- Carries the lifting tower of a benchtop sampler and joins it to a carriage inside the base. 600 a year.
- Datum: underside, midway between the lift rods; y points back.
- Carriage top: y = -77 to -45.5. M4 threads at x = ±18, y = -71 and -53; 4 mm dowels at x = ±18, y = -62.
- On the way there it passes an opening from 2 below to 12 above the datum. The opening is 402 wide and the travel 350. A flat cable 17 wide runs over the top.
- Lift motor below, shaft up at y = 18: 42.3 square, pilot 22, four M3 on a 31 square. Its 3 mm lead rises at the left edge, near y = 20.
- Tower frame: side walls 64 apart, back wall's inner face at y = 42. Holes 4 up: screws at y = 12 and 29, dowels at y = 5 and 36.
- Front cover: inner face at y = -22, side screws M3 at y = -11.
- A lift stop with an M4 stud stands at y = -2.
- Worst load: 45 N upward on the lifted arm, at y = -213.

Everything on the tower takes its position from this piece, so I mill it from aluminium 6061 plate. A folded sheet would not hold dowels in its edges.

It is 8 thick. The frame's 4 mm dowels enter the edges at mid-height and keep 2 mm of metal above and below. Strength is no issue: 45 N x 191 mm, from the arm's load to the neck's rear end, over the neck's 512 mm³ is 17 MPa.

The body is 64 wide, to fill the frame. A neck 48 wide goes through the opening, where 52 is the most that the travel allows. The screws into the carriage are countersunk, so the flat cable lies over them.

The motor's pilot hole is 22.2, with its screw heads sunk 3.5. A notch 8 wide in the left edge lets the lead through, midway between the frame's two screws. The edge holes are drilled and reamed in a jig.

CAD program (FreeCAD, mm):

```python
"""Tower foot. Origin underneath, between the lift rods. Its neck reaches through the base's slot onto the carriage."""

import math
import FreeCAD as App
import Part
from FreeCAD import Vector

RIB_DRAFT = 0.5
COVER_WALL = 2
SHEET = 2
RAIL_Y = 162
BAR_FRONT = 147
FOOT_SCREWS, FOOT_DOWELS = [(x, RAIL_Y + y) for x in (-18, 18) for y in (-9, 9)], [(-18, RAIL_Y), (18, RAIL_Y)]
ROD_Y = 224
TOWER_W = 68
TOWER_FRONT = 24
TOWER_REAR = 44
WEB_Y = TOWER_REAR - SHEET
TOWER_FOOT_T = 8
TOWER_FOOT_REAR = WEB_Y - 0.5
NECK_W = 48
FRAME_SIDE_SCREWS, FRAME_DOWELS, FRAME_THREAD, COVER_SCREW_Y, COVER_THREAD = (12, 29), (5, 36), 9.5, -11, 7.5
NOTCH_Y = sum(FRAME_SIDE_SCREWS) / 2
COVER_LEAN = math.tan(math.radians(RIB_DRAFT))
PILOT_SEAT, MOTOR_SCREW_SINK = 22.2, 3.5
LEAD_Y = 18
STOP_Y = -2
PITCH = {2.5: 0.45, 3: 0.5, 4: 0.7, 5: 0.8, 6: 1}
CLEAR = {2.5: 2.9, 3: 3.4, 4: 4.5}
LEAD_IN, SUNK_HEAD = 0.4, 2.24  # chamfer of seats and plugs; an ISO 10642 head in diameters
DOWEL_SEAT = 3.97
DOWEL_SLIP = 4.02
DOWEL_DEPTH = 9
COUNTERBORE = 6.5  # for an ISO 4762 M3 head
NEMA17 = dict(side=42.3, length=34, holes=31, thread=3, deep=4.5, front=8, rear=9, corner=4.5, shaft=24)
DOWN = Vector(0, 0, -1)
UP = Vector(0, 0, 1)


def square(pitch):
    return [(x, y) for x in (-pitch / 2, pitch / 2) for y in (-pitch / 2, pitch / 2)]


def drill_point(d):
    return d / 2 / math.tan(math.radians(59))


def tap_drill(d):
    return round(d - PITCH[d], 2)


# Each of these lists the cutters of a hole that starts at a point and runs along way.
def hole(d, depth, at, way=DOWN):
    """A flat or through hole."""
    return [Part.makeCylinder(d / 2, depth, at, way)]


def blind(d, depth, at, way=DOWN):
    """A drilled hole with its point."""
    return hole(d, depth, at, way) + [Part.makeCone(d / 2, 0, drill_point(d), at + way * depth, way)]


def tapped(d, depth, at, way=DOWN):
    """A blind thread, drilled three pitches deeper."""
    return blind(tap_drill(d), depth + 3 * PITCH[d], at, way) + hole(d, depth, at, way)


def lead_in(d, at, way=DOWN):
    return [Part.makeCone(d / 2 + LEAD_IN, d / 2, LEAD_IN, at, way)]


def dowel_seat(at, way=DOWN, depth=DOWEL_DEPTH):
    """A blind hole that grips a pull dowel."""
    return blind(DOWEL_SEAT, depth, at, way) + lead_in(DOWEL_SEAT, at, way)


def sunk(d, depth, at, way=DOWN):
    """A through hole for an ISO 10642 head."""
    head, bore = SUNK_HEAD * d / 2, CLEAR[d] / 2
    return hole(2 * bore, depth, at, way) + [Part.makeCone(head, bore, head - bore, at, way)]


half, shoulder, top = TOWER_W / 2 - SHEET, COVER_WALL - TOWER_FRONT, TOWER_FOOT_T
flank = half + shoulder * COVER_LEAN
neck, front = NECK_W / 2, BAR_FRONT - ROD_Y
outline = [
    (-neck, front), (neck, front), (neck, shoulder), (flank, shoulder), (half, 0),
    (half, TOWER_FOOT_REAR), (-half, TOWER_FOOT_REAR), (-half, 0), (-flank, shoulder), (-neck, shoulder),
]
plan = Part.makePolygon([Vector(x, y, 0) for x, y in outline + outline[:1]])
foot = Part.Face(plan).extrude(Vector(0, 0, top))
corners = [e for e in foot.Edges if abs(e.CenterOfMass.z - top / 2) < 1e-4 and abs(e.CenterOfMass.y) > 1]
foot = foot.makeFillet(3.5, corners)

# notch for the lift motor's lead
outer, inner, low, high = -half - 10, -half + 6, NOTCH_Y - 4, NOTCH_Y + 4
notch = Part.Wire([
    Part.LineSegment(Vector(outer, low, 0), Vector(inner, low, 0)).toShape(),
    Part.Arc(Vector(inner, low, 0), Vector(inner + 4, NOTCH_Y, 0), Vector(inner, high, 0)).toShape(),
    Part.LineSegment(Vector(inner, high, 0), Vector(outer, high, 0)).toShape(),
    Part.LineSegment(Vector(outer, high, 0), Vector(outer, low, 0)).toShape(),
])
cutters = [Part.Face(notch).extrude(Vector(0, 0, top))]

cutters += hole(PILOT_SEAT, top, Vector(0, LEAD_Y, top))
for x, y in square(NEMA17["holes"]):
    cutters += hole(CLEAR[3], top, Vector(x, LEAD_Y + y, top))
    cutters += hole(COUNTERBORE, MOTOR_SCREW_SINK, Vector(x, LEAD_Y + y, top))
cutters += hole(4, top, Vector(0, STOP_Y, top))
for x, y in FOOT_SCREWS:
    cutters += sunk(4, top, Vector(x, y - ROD_Y, top))
for x, y in FOOT_DOWELS:
    cutters += hole(DOWEL_SLIP, top, Vector(x, y - ROD_Y, top))
    cutters += lead_in(DOWEL_SLIP, Vector(x, y - ROD_Y, 0), UP)
cutters += lead_in(PILOT_SEAT, Vector(0, LEAD_Y, 0), UP)
for side in (-1, 1):
    inward = Vector(-side, 0, 0)
    for y in FRAME_SIDE_SCREWS:
        cutters += tapped(4, FRAME_THREAD, Vector(side * half, y, top / 2), inward)
    for y in FRAME_DOWELS:
        cutters += dowel_seat(Vector(side * half, y, top / 2), inward)
    cutters += tapped(3, COVER_THREAD, Vector(side * half, COVER_SCREW_Y, top / 2), inward)

for cutter in cutters:
    foot = foot.cut(cutter)

result = foot
Part.show(result)
```
